- Carries the rotor and propeller of a small drone motor.
- Heights are from the motor's mounting face, z = 0.
- Bearings: two, 1.5 mm bore, at z = 0 to 2 and 6.2 to 8.2. Inner rings are 2.3 mm across. The shaft must slide through both at assembly.
- Rotor bell: 1.48 mm hole, pressed on from above, underside at z = 8.5. It needs a positive stop.
- Propeller: hub from z = 11 to 15. Its 1.47 mm bore grips over the top 2 mm.
- Retention from below: a 0.3 mm washer and a 0.3 mm E-clip, DIN 6799 size 1.2. Aim for about 0.1 mm of end play.
- Space below ends at z = -2, where another part crosses.
- Loads: 1.2 N upward, 7 mN m, up to 59,200 rpm, and propeller strikes.
- Quantity: 2,000 a year.

Three fits on one thin pin call for grinding, and propeller strikes call for hardness. The shaft is therefore 420 stainless, turned from wire with its collar, hardened, then ground.

Up to z = 8.2 it measures 1.49 mm and slides through the bearings. Above the collar it is 1.50 mm, which gives the press in the bell and the grip in the propeller.

The collar is 2.3 mm across and 0.3 mm high. It bears only on the upper bearing's inner ring, and its top stops the bell. The clip's groove is 1.2 mm in diameter and 0.4 mm wide, starting at z = -0.3. With washer and clip in place, 0.1 mm of end play remains.

The foot ends at z = -1.7, inside the space allowed. The top stands 1 mm proud of the propeller. Torque is no issue: 7 mN m gives about 11 MPa in a 1.5 mm shaft.

The model, in build123d:

```python
"""Shaft. A stepped ground pin. The bell is pressed down to its collar, which with the clip's groove sets the end play of 0.1."""

from build123d import *

TUBE_H = 8.2
SHAFT_D = 1.5
JOURNAL_D = SHAFT_D - 0.01
ROOF_Z = 8.5
WASHER_D, WASHER_T = 2.3, 0.3                             # the shaft's collar is as wide: both bear on inner rings only
GROOVE_D = 1.2
GROOVE_W = 0.4
SHAFT_FOOT, SHAFT_TOP, SHAFT_EDGE = -1.7, 16, 0.15
UP = (Align.CENTER, Align.CENTER, Align.MIN)

with BuildPart() as part:
    for d, foot, top in ((JOURNAL_D, SHAFT_FOOT, TUBE_H), (WASHER_D, TUBE_H, ROOF_Z), (SHAFT_D, ROOF_Z, SHAFT_TOP)):
        with Locations((0, 0, foot)):
            Cylinder(d / 2, top - foot, align=UP)
    rims = part.edges().filter_by(GeomType.CIRCLE).sort_by(Axis.Z)
    chamfer([rims[0], rims[-1]], SHAFT_EDGE)
    with BuildSketch(Plane.XY.offset(-WASHER_T)):
        Circle(SHAFT_D)
        Circle(GROOVE_D / 2, mode=Mode.SUBTRACT)
    extrude(amount=-GROOVE_W, mode=Mode.SUBTRACT)

result = part.part
```
